- 60 a year, for the rotation drive of a welding table.
- Takes torque from a reducer below a deck and turns a large spur gear above it.
- Datum: the deck's upper face; up positive.
- Gear: module 2, 114 teeth, 20 degrees, from 49 to 74 mm up; its axis is 132 mm away. The table's underside is at 85.
- Two taper roller bearings, 25 mm bore, back to back, with inner-ring outer faces at -10 and -50. M25 x 1.5 preload nut behind them, 10.5 mm high.
- Seal lip for 30 mm, from -0.5 to -7.5.
- Reducer bore 18 mm, from -62 down to -140, 6 mm key.
- Torque 25 N m, both directions, often at a creep, with peaks of 39 N m at speed; greased.

At 132 mm centres and module 2 the two gears share 132 teeth, which leaves 18 here. Their root diameter is 31 mm, just above the 30 mm shaft, so teeth and shaft can be one piece and the hob runs out freely.

The tooth force is 25 / 0.018 = 1.4 kN, or about 1.5 kN with its separating part. It acts 71.5 mm above the front bearing's face and gives some 70 MPa of bending in the 25 mm seat. That suits C45. The peaks of 39 N m bring it to some 108 MPa, about a third of the steel's yield point.

The teeth are 29 mm wide, 2 mm more than the gear at each side, so height errors do not narrow the contact. They are induction-hardened, as each one works 6.3 times as often as the gear's. Below, the shaft steps down to a ground bearing seat, a thread with a relief, and an 18 mm keyed tail.

CAD program (build123d, mm):

```python
"""Pinion shaft."""

import math
from build123d import *

TABLE_H = 122  # table face above the deck's underside
PLATE_T = 15  # thickness of the deck
SLIP = 0.03
LEAD_IN = 0.5
BEARING_FIT = 0.025
PRESSURE_ANGLE = 20
SMALL_BEARING = dict(bore=25, od=47, t=15, b=15, cup=11.5, corner=0.6, roller=5.2, rollers=19, angle=16, lean=14, apex=-65.17, s=74.43)  # 32005
REDUCER_AT = 67
CARTRIDGE_SEATS = (25, 35)  # depth of the two cups' shoulders
SMALL_SEAL = dict(d=30, od=SMALL_BEARING["od"], w=7)
SMALL_NUT = dict(d=SMALL_BEARING["bore"], od=38, h=10.5)
RELIEF_W = 3
RELIEF_DEPTH = 1.2
SHAFT_L, KEY_AT = 130, 100  # shaft's end and keyway's middle, below the deck's upper face
KEY_W = 6
KEY_L = 32
KEY_DEPTH = 3.5
REDUCER_BORE = 18
REDUCER_HUB = 5
TABLE_T = 22
FLANGE_T = 15
PINION = dict(module=2, teeth=18, backlash=0.12)
GEAR_T = 25
GEAR_RECESS = 4
PINION_T = 29
TABLE_UNDER = TABLE_H - TABLE_T
FLANGE_UNDER = TABLE_UNDER - FLANGE_T
GEAR_UNDER = FLANGE_UNDER + GEAR_RECESS - GEAR_T


def polar(r, degrees):
    return r * math.cos(math.radians(degrees)), r * math.sin(math.radians(degrees))


def chamfered(points):
    """A profile of (r, z) points; a third number chamfers that corner."""
    out = []
    for k, (r, z, *size) in enumerate(points):
        for other in (points[k - 1], points[(k + 1) % len(points)]) if size else ():
            run = math.dist((r, z), other[:2])
            out.append((r + (other[0] - r) * size[0] / run, z + (other[1] - z) * size[0] / run))
        out += [] if size else [(r, z)]
    return out


def section(points):
    """Half the section of a round piece, to revolve about Z."""
    corners = [Vector(r, 0, z) for r, z in chamfered(points)]
    return Face(Wire.make_polygon(corners))


def tooth_gap(module, teeth, backlash, shift=0, helix=0):
    """One involute tooth space, centred on +X."""
    lean = math.cos(math.radians(helix))
    angle = math.atan(math.tan(math.radians(PRESSURE_ANGLE)) / lean)
    pitch_r = module * teeth / 2 / lean
    base_r, root_r, out_r = pitch_r * math.cos(angle), pitch_r + (shift - 1.25) * module, pitch_r + (shift + 1.5) * module
    half = (math.pi * module / lean / 2 - 2 * shift * module * math.tan(angle) + backlash) / (2 * pitch_r) - math.tan(angle) + angle
    start = max(base_r, root_r)
    radii = [start + (out_r - start) * (k / 5) ** 1.5 for k in range(6)]
    flank = [(r, math.degrees(half + math.tan(math.acos(base_r / r)) - math.acos(base_r / r))) for r in radii]
    left, right = ([Vector(polar(r, side * a)) for r, a in flank] for side in (1, -1))
    foot = [Vector(polar(root_r, side * flank[0][1])) for side in (1, -1)]
    edges = [Edge.make_spline(left), Edge.make_line(left[-1], right[-1]), Edge.make_spline(right), Edge.make_three_point_arc(foot[0], (root_r, 0), foot[1])]
    if root_r < base_r:
        edges += [Edge.make_line(foot[0], left[0]), Edge.make_line(foot[1], right[0])]
    return Face(Wire(edges))


def tip_radius(gear):
    return gear["module"] * (gear["teeth"] + 2) / 2


CONE_BACKS = (CARTRIDGE_SEATS[0] - SMALL_BEARING["t"], CARTRIDGE_SEATS[1] + SMALL_BEARING["t"])
SHAFT_THREAD = (1 - CONE_BACKS[1] - RELIEF_W, REDUCER_HUB + 0.5 - REDUCER_AT)  # M25 x 1.5, from the relief to its end
SHAFT_SEAT = (SMALL_BEARING["bore"] + BEARING_FIT, SHAFT_THREAD[0] + RELIEF_W, -CONE_BACKS[0])  # ground: diameter, from, to
SHAFT_TAIL = [
    (0, -SHAFT_L), ((REDUCER_BORE - SLIP) / 2, -SHAFT_L, 1), ((REDUCER_BORE - SLIP) / 2, SHAFT_THREAD[1]),
    (SMALL_NUT["d"] / 2, SHAFT_THREAD[1], 1), (SMALL_NUT["d"] / 2, SHAFT_THREAD[0]),
    (SMALL_NUT["d"] / 2 - RELIEF_DEPTH, SHAFT_THREAD[0]), (SMALL_NUT["d"] / 2 - RELIEF_DEPTH, SHAFT_THREAD[0] + RELIEF_W),
    (SHAFT_SEAT[0] / 2, SHAFT_SEAT[1]), (SHAFT_SEAT[0] / 2, SHAFT_SEAT[2]), (SMALL_SEAL["d"] / 2, SHAFT_SEAT[2], LEAD_IN)]


def keyway():
    with BuildSketch(Plane.YZ.offset(REDUCER_BORE / 2 - KEY_DEPTH), mode=Mode.PRIVATE) as floor:
        with Locations((0, -KEY_AT)):
            SlotOverall(KEY_L, KEY_W, rotation=90)
    return floor.sketch


PINION_UNDER = GEAR_UNDER - PLATE_T - (PINION_T - GEAR_T) / 2
PINION_PROFILE = [*SHAFT_TAIL, (SMALL_SEAL["d"] / 2, PINION_UNDER), (tip_radius(PINION), PINION_UNDER, 1), (tip_radius(PINION), PINION_UNDER + PINION_T, 1), (0, PINION_UNDER + PINION_T)]

gap = Solid.extrude(Pos(0, 0, PINION_UNDER) * tooth_gap(**PINION), (0, 0, PINION_T))
with BuildPart() as shaft:
    revolve(section(PINION_PROFILE), Axis.Z)
    with PolarLocations(0, PINION["teeth"]):
        add(gap, mode=Mode.SUBTRACT)
    extrude(keyway(), KEY_W, mode=Mode.SUBTRACT)

result = shaft.part
```
